This panel closes the chest opening in a delivery robot's body shell, flush with it, and ties the shell's lower front to the cargo frame behind. Taking the floor and the robot's middle as datum, the opening in the 3 mm shell is 312 mm wide, has a half-round top that reaches 486 mm, and runs out at the shell's lower edge, 312 mm up; the shell's curved surface is given and lies about 270 mm forward at the fixing points, and the frame's 2 mm front sheet lies 202 mm forward, with 6 mm holes 435 mm up and 70 mm to each side. Below the shell's edge a separate chassis cover slopes away, 12 to 20 mm down, and the gap must look closed without contact, as the body lifts off; a hand may push with 100 N, and 50 are made a year.

A flush face, a hidden joint and two long fixings in one piece suit sintered PA12, filled and painted. A formed sheet could give only the face.

- **Face:** 3 mm thick, on the shell's own surface, with 1 mm at the edge for adhesive. A glue line of 0.15 mm would be too tight: sintered PA12 strays by about 0.3%, which is 0.9 mm over 312 mm or nearly 0.5 mm a side, and filler and paint take 0.1 to 0.2 mm more, so a panel might not enter its opening. The rim backs the wider joint and adhesive fills it.
- **Joint:** a rim reaches 12 mm behind the shell and is bonded there, so the panel cannot come out forwards. A push inwards goes through the fixings into the frame.
- **Fixings:** two 14 mm bosses, over 60 mm long, run back to the frame's sheet. Each takes an M4 insert in a 5 mm hole. The 6 mm holes in the sheet let the screws float, since the shell's position varies.
- **Skirt:** a 3 mm band follows the shell's lower edge downwards and stops 3 mm off the chassis cover, which hides the gap but lets the body lift. 1 mm would be too little: an M4 screw floats 1 mm each way in its 6 mm hole, so a shell that sits that low would already rest the skirt on the cover, before the cover's own scatter. At 3 mm off, the skirt still hides 9 mm of the gap where that is 12 mm, and over 16 mm where it is 20 mm.
- **Holes:** a round patch of 61 holes of 2 mm sits 448 mm up.

The part in CadQuery (millimetres):

```python
"""Belly. A flush panel with a lap behind the shell, a skirt down to the chassis and two lugs."""

from math import atan2, cos, dist, hypot, pi, radians, remainder, sin, tan, tanh
import cadquery as cq

SEAM_X = -20  # the body's widest section, where its two shells meet
EGG_FRONT, EGG_REAR, EGG_HALF = 260, 296, 242  # from the seam to the chest and to the back; half width
EGG_WAIST, EGG_TOP, EGG_FOOT = 510, 970, 268  # heights of the widest line and of the two poles
EGG_FULL = dict(front=2.3, rear=2.8, top=2.8, foot=3.4)  # how full each quarter is: 2 would be an ellipse
SEAM_DRAFT = (1.2, 55)  # each shell draws in this much over about this depth, to leave its tool
BODY_EDGE = 312  # the shells' lower edge
WALL = 3  # formed shells and printed panels
BOND = 0.15
FACE_X, FACE_Z, FACE_TILT = -281, 743, 7.5  # middle of the flange that carries the window, and its lean
FACE_HALF_W, FACE_HALF_H = 186, 158  # window
FACE_CORNERS = ((160, 130), (175, -140))  # where its four arcs would meet, above and below
FACE_CORNER_R = (118, 104)
BEZEL_W = 9
HOOD_RIM, HOOD_FLARE, HOOD_BLEND = 7, 20, 110  # the hood round the face: edge radius, growth, blend into the body
HOOD_DRAFT = 0.03
CHASSIS_FRONT, CHASSIS_REAR, CHASSIS_HALF = 348, 370, 285
NOSE_TAPER = 0.065  # the sides draw in toward the nose
SILL_Z = 89
DECK_Z = 300
DECK_FRONT, DECK_REAR, DECK_HALF = 175, 215, 190  # the chassis cover's flat top
SHOULDER = dict(front=(140, 2.05), rear=(140, 2.8), side=(160, 2.7))  # height at which each wall starts to round, and how full it is
CHASSIS_FULL, CHASSIS_DRAFT = (12, 8), 1.2  # how square its plan is at the sill and at the deck
BELLY_R, BELLY_Z = 156, 330
VENT_Z, VENT_RINGS, VENT_PITCH, VENT_D = 448, 4, 5, 2  # the round patch of holes in the belly
FACE = cq.Plane((FACE_X, 0, FACE_Z), (0, -1, 0), (-cos(radians(FACE_TILT)), 0, sin(radians(FACE_TILT))))
AROUND = 64  # points on a section
SIDES = (-1, 1)
INSERT_D = 5
INSERT_L = 8
BAY_FRONT = -202
BOSS_D = 14
BELLY_LAP, BELLY_LUGS = 12, (70, 435)
BELLY_GAP, SKIRT_GAP = 1, 3  # round the face, for its scatter and paint; from the skirt to the chassis cover, for the screws' float


def norm(a, b, n):
    return (abs(a) ** n + abs(b) ** n) ** (1 / n)


def solve(f, low, high):
    """Where f turns from negative to positive."""
    for _ in range(28):
        mid = (low + high) / 2
        low, high = (mid, high) if f(mid) < 0 else (low, mid)
    return low


def spread(points, shares):
    """Points at these shares of a line's length."""
    run = [0]
    for a, b in zip(points, points[1:]):
        run.append(run[-1] + dist(a, b))
    spots = [(min(sum(r <= s * run[-1] for r in run), len(run) - 1), s * run[-1]) for s in shares]
    points = [cq.Vector(p) for p in points]
    return [points[i - 1] + (points[i] - points[i - 1]) * ((s - run[i - 1]) / (run[i] - run[i - 1])) for i, s in spots]


def lofted(rings, inset, first, last):
    """The solid through rings of points, drawn in by inset square to its surface. first, last: its two end planes."""
    wires = []
    for i, ring in enumerate(rings):
        before, after, points = rings[max(i - 1, 0)], rings[min(i + 1, len(rings) - 1)], []
        for j, p in enumerate(ring):
            along = sum(((b - a).normalized() for a, b in ((before[j], p), (p, after[j])) if a is not b), cq.Vector())
            around = (ring[(j + 1) % len(ring)] - p).normalized() + (p - ring[j - 1]).normalized()
            q = p - around.cross(along).normalized() * inset
            if i == 0:
                q = q - first.zDir * (q - first.origin).dot(first.zDir)
            if i == len(rings) - 1:
                q = p - last.zDir * ((p - last.origin).dot(last.zDir) + inset)
            points.append(q)
        edge = cq.Edge.makeSpline(points, periodic=True, parameters=list(range(len(points) + 1)))
        wires.append(cq.Wire.assembleEdges([edge]))
    return cq.Solid.makeLoft(wires)


def egg(x, y, z):
    """Negative inside the body's egg."""
    length, n = (EGG_FRONT, EGG_FULL["front"]) if x < SEAM_X else (EGG_REAR, EGG_FULL["rear"])
    height, m = (EGG_TOP - EGG_WAIST, EGG_FULL["top"]) if z > EGG_WAIST else (EGG_WAIST - EGG_FOOT, EGG_FULL["foot"])
    return norm(norm((x - SEAM_X) / length, y / EGG_HALF, n), (z - EGG_WAIST) / height, m) - 1 + SEAM_DRAFT[0] * tanh(abs(x - SEAM_X) / SEAM_DRAFT[1]) / EGG_HALF


def egg_reach(z, way):
    """From the seam's middle at height z to the egg."""
    return solve(lambda r: egg(SEAM_X + r * way[0], r * way[1], z + r * way[2]), 0, 600)


def face_outline(grow=0):
    (top_x, top_y), (low_x, low_y) = FACE_CORNERS
    arcs = [
        ((top_x, top_y), (0, FACE_HALF_H), (-top_x, top_y)),
        ((-top_x, top_y), (-FACE_HALF_W, -20), (-low_x, low_y)),
        ((-low_x, low_y), (0, -FACE_HALF_H), (low_x, low_y)),
        ((low_x, low_y), (FACE_HALF_W, -20), (top_x, top_y)),
    ]
    edges = [cq.Edge.makeThreePointArc(*(cq.Vector(p) for p in arc)) for arc in arcs]
    window = cq.Face.makeFromWires(cq.Wire.combine(edges)[0])
    for y, r in zip((top_y, low_y), FACE_CORNER_R):
        window = window.fillet2D(r, [v for v in window.Vertices() if abs(v.Y - y) < 0.01])
    if grow:
        window = cq.Face.makeFromWires(window.outerWire().offset2D(grow, "arc")[0])
    return window


def past_seam(ring, way):
    """Two more rings beyond the seam, with draft: the formed sheet is trimmed there."""
    middle = cq.Vector(SEAM_X, 0, EGG_WAIST)
    return [[p + cq.Vector(way * step, 0, 0) + (p - middle).normalized() * (step * 0.03) for p in ring] for step in (28, 14)]


def face_rim():
    rim = face_outline(BEZEL_W + 2).outerWire()
    return sorted((atan2(p.y, p.x), p.Length) for p in rim.positions([k / 1440 for k in range(1440)]))


FACE_RIM = face_rim()


def hood_edge(turn):
    """Where the hood starts to round into the face's flange, and the way out from the face's middle."""
    out = FACE.xDir * cos(turn) + FACE.yDir * sin(turn)
    turn = remainder(turn, 2 * pi)
    reach = FACE_RIM[sum(angle < turn for angle, _ in FACE_RIM) - 1][1]
    return FACE.origin + out * reach - FACE.zDir * HOOD_RIM, out


def head_point(edge, share):
    """The egg with the hood blended into it, a share of the way from the seam to this point of the hood's edge."""
    wide, deep = hypot(edge.y, edge.z - FACE_Z), SEAM_X - edge.x
    lean = atan2(deep, wide) * share
    way = (-sin(lean), edge.y / wide * cos(lean), (edge.z - FACE_Z) / wide * cos(lean))
    body = egg_reach(FACE_Z, way)
    hood = solve(lambda r: r * cos(lean) - wide - HOOD_FLARE * (1 - min(r * sin(lean) / deep, 1) ** 3), 0, 600)
    blend = HOOD_BLEND * (1 - 0.8 * share**12)
    swell = (max(hood - body, 0) + max(1 - abs(hood - body) / blend, 0) ** 3 * blend / 6) * sin(min(share / 0.7, 1) * pi / 2) ** 2
    room = egg_reach(FACE_Z, (0, edge.y / wide, (edge.z - FACE_Z) / wide)) / (cos(lean) + HOOD_DRAFT * sin(lean)) - body  # up to the cone that still leaves the tool
    r = body + (swell * room / norm(swell, room, 10) if room > 0.001 else room)
    return SEAM_X + r * way[0], r * way[1], FACE_Z + r * way[2]


def front_rings():
    """Sections of the front shell, from the seam over the hood to the face's flange."""
    lines = []
    for j in range(AROUND):
        edge, out = hood_edge(-pi / 2 + 2 * pi * j / AROUND - 0.42 * sin(2 * pi * j / AROUND))
        points = spread([head_point(edge, k / 200) for k in range(201)], [1 - (1 - k / 30) ** 1.6 for k in range(31)])
        run = (points[-1] - points[-2]).normalized()
        corner = points[-1] - run * ((points[-1] - FACE.origin).dot(FACE.zDir) / run.dot(FACE.zDir))
        end = corner - out * HOOD_RIM
        lines.append(points + [points[-1] * (1 - t) ** 2 + corner * (2 * t * (1 - t)) + end * (t * t) for t in (0.2, 0.4, 0.6, 0.8, 1)])
    rings = [list(ring) for ring in zip(*lines)]
    return past_seam(rings[0], 1) + rings


FRONT_RINGS = front_rings()


def front_body(inset=0):
    return lofted(FRONT_RINGS, inset, cq.Plane.named("YZ", (SEAM_X + 28, 0, 0)), FACE)


def chassis_wall(which, foot, deck, z):
    start, full = SHOULDER[which]
    foot -= (z - SILL_Z) * tan(radians(CHASSIS_DRAFT))
    return deck + (foot - deck) * (1 - min(max(z - start, 0) / (DECK_Z - start), 1) ** full) ** (1 / full)


def chassis_rings():
    """Level sections of the chassis cover: rounded rectangles from below the sill up to the deck."""
    walls = lambda z: (chassis_wall("front", CHASSIS_FRONT, DECK_FRONT, z), chassis_wall("rear", CHASSIS_REAR, DECK_REAR, z), chassis_wall("side", CHASSIS_HALF, DECK_HALF, z))
    heights = [DECK_Z - (DECK_Z - SILL_Z + 24) * (1 - k / 400) ** 3 for k in range(401)]
    rings = []
    for level in spread([(walls(z)[1], walls(z)[2], z) for z in heights], [k / 22 for k in range(23)]):
        z = solve(lambda z: level.x + level.y - sum(walls(z)[1:]), 0, DECK_Z)
        front, rear, half = walls(z)
        n, ring = CHASSIS_FULL[1] + (CHASSIS_FULL[0] - CHASSIS_FULL[1]) * (half - DECK_HALF) / (CHASSIS_HALF - DECK_HALF), []
        for quarter, (length, side) in enumerate(((rear, 1), (-front, 1), (-front, -1), (rear, -1))):
            turns = [pi / 2 * k / 24 + 0.14 * sin(2 * pi * k / 24) for k in range(25)]
            points = [cq.Vector(length * cos(t) / norm(cos(t), sin(t), n), side * half * sin(t) / norm(cos(t), sin(t), n), z) for t in turns]
            points = [cq.Vector(p.x, p.y * (1 - NOSE_TAPER * (min(p.x, 0) / length) ** 2), z) for p in points]
            ring += (points[::-1] if quarter % 2 else points)[:-1]
        rings.append(ring)
    return rings


def chassis_body(inset=0):
    rings = chassis_rings()
    return lofted(rings, inset, cq.Plane.named("XY", (0, 0, rings[0][0].z)), cq.Plane.named("XY", (0, 0, DECK_Z)))


def neck_turn(y):
    """The angle from the tail at which the shells' lower edge passes this y, toward the nose."""
    return solve(lambda turn: y - egg_reach(BODY_EDGE, (cos(turn), sin(turn), 0)) * sin(turn), pi / 2, pi)


def neck_band(start, end, insets):
    """A band that follows the shells' lower edge between two angles."""
    turns = [start + (end - start) * k / 24 for k in range(25)]
    outer, inner = [[(SEAM_X + (r := egg_reach(BODY_EDGE, (cos(t), sin(t), 0)) - inset) * cos(t), r * sin(t)) for t in turns] for inset in insets]
    inner = inner[::-1]
    band = cq.Workplane("XY", origin=(0, 0, BODY_EDGE)).moveTo(*outer[0])
    for k in range(0, 24, 2):
        band = band.threePointArc(outer[k + 1], outer[k + 2])
    band = band.lineTo(*inner[0])
    for k in range(0, 24, 2):
        band = band.threePointArc(inner[k + 1], inner[k + 2])
    return band.close()


BELLY_HOLES = [(side * BELLY_LUGS[0], BELLY_LUGS[1]) for side in SIDES]
FAR = 400  # beyond the skin


def belly_outline(grow=0, foot=BODY_EDGE):
    r = BELLY_R + grow
    return (
        cq.Workplane("YZ", origin=(SEAM_X - 100, 0, 0))
        .moveTo(-r, foot)
        .lineTo(r, foot)
        .lineTo(r, BELLY_Z)
        .threePointArc((0, BELLY_Z + r), (-r, BELLY_Z))
        .close()
    )


def belly_plug(inset, grow, foot=BODY_EDGE):
    """What lies inside the front shell behind the belly's outline."""
    return belly_outline(grow, foot).extrude(-FAR / 2).intersect(front_body(inset))


def lug_rods(d, depth):
    """Rods on the lugs' axes, from their ends toward the skin."""
    return cq.Workplane("YZ", origin=(BAY_FRONT, 0, 0)).pushPoints(BELLY_HOLES).circle(d / 2).extrude(-depth)


lap, edge = WALL + BOND, neck_turn(BELLY_R - 1)
skirt = neck_band(edge, 2 * pi - edge, (0.5, 0.5 + WALL)).extrude(-25).cut(chassis_body(-SKIRT_GAP))
lugs = lug_rods(BOSS_D, 100).intersect(front_body(WALL / 2))

vents = [(0, 0)]
for ring in range(1, VENT_RINGS + 1):
    turns = [2 * pi * k / (6 * ring) for k in range(6 * ring)]
    vents += [(ring * VENT_PITCH * cos(t), ring * VENT_PITCH * sin(t)) for t in turns]
vent_pins = cq.Workplane("YZ", origin=(BAY_FRONT, 0, VENT_Z)).pushPoints(vents).circle(VENT_D / 2).extrude(-FAR / 2)

belly = (
    belly_plug(0, -BELLY_GAP)
    .union(belly_plug(lap, BELLY_LAP))
    .cut(front_body(lap + WALL))
    .cut(belly_plug(WALL, -BELLY_LAP, BODY_EDGE + BELLY_LAP))
    .union(skirt)
    .union(lugs)
    .cut(lug_rods(INSERT_D, INSERT_L + 2))
    .cut(vent_pins)
)

result = belly
```
